We need 200 pins a year to hinge the ram's link to the toothed sector of a hand punch press. Measured from the middle of the joint, the link's bronze-bushed eye, 25 mm in bore, reaches 15 mm to each side, and the sector's two cheeks, also bored 25 mm, run from 15.2 to 25 mm, with a loose spacer against each outer face that partly covers the bore. The eye rocks 50° on the pin in each of 500,000 strokes, under 59 kN in punching and 12 kN the other way in stripping, with grease, in a dusty shop; the pin must stay still in the sector.

The bush rubs on this pin under 59,000 / (25 × 30) = 79 MPa, in grease that may hold dust. The surface must therefore be hard and smooth, while the core has to bend without cracking. I turn it from 16MnCr5, case-harden it and grind it.

With half the load at the middle of each cheek, bending is 29,500 × (20.1 − 7.5) = 372 N m, or 243 MPa at 24.96 mm diameter. Shear is 59,000 / (2 × 489) = 60 MPa.

The pin is 50 mm long, flush with the sector, so the spacers can pass over its ends.

It must not turn in the cheeks, yet it has to go through a cheek and the bush first. Most of it is 24.96 mm and slides through; the last 9.3 mm is 25.03 mm and is pressed into one cheek only. A 0.5 mm chamfer leads the thinner end in, and a taper 0.3 mm long at the step leads the pressed part into its cheek. The thick end goes in last, so its 0.5 mm chamfer only breaks the edge.

The part in build123d (millimetres):

```python
"""Crank pin."""

from build123d import *

RUN = 0.04  # play of a running fit, off the shaft
PRESS = 0.03
SECTOR_W = 50
PIN_D = 25
LINK_W = 30


def half_section(*points):
    """The outline (r, z) of a piece that is turned about Z; a third number rounds that corner."""
    with BuildSketch(Plane.XZ, mode=Mode.PRIVATE) as section:
        with BuildLine():
            Polyline(*[point[:2] for point in points], close=True)
        make_face()
        for r, z, radius in (point for point in points if len(point) == 3):
            fillet(near(section, (r, z)), radius)
    return section.sketch


def near(sketch, *points):
    return [sketch.vertices().sort_by_distance(tuple(Vector(p)))[0] for p in points]


PIN_STEP_Z = LINK_W / 2 + 0.7
length = SECTOR_W
step = PIN_STEP_Z

run, tight, end = (PIN_D - RUN) / 2, (PIN_D + PRESS) / 2, length / 2
with BuildPart() as piece:
    revolve(half_section((0, -end), (run - 0.5, -end), (run, 0.5 - end), (run, step - 0.3), (tight, step),
                         (tight, end - 0.5), (tight - 0.5, end), (0, end)), Axis.Z)

result = piece.part
```
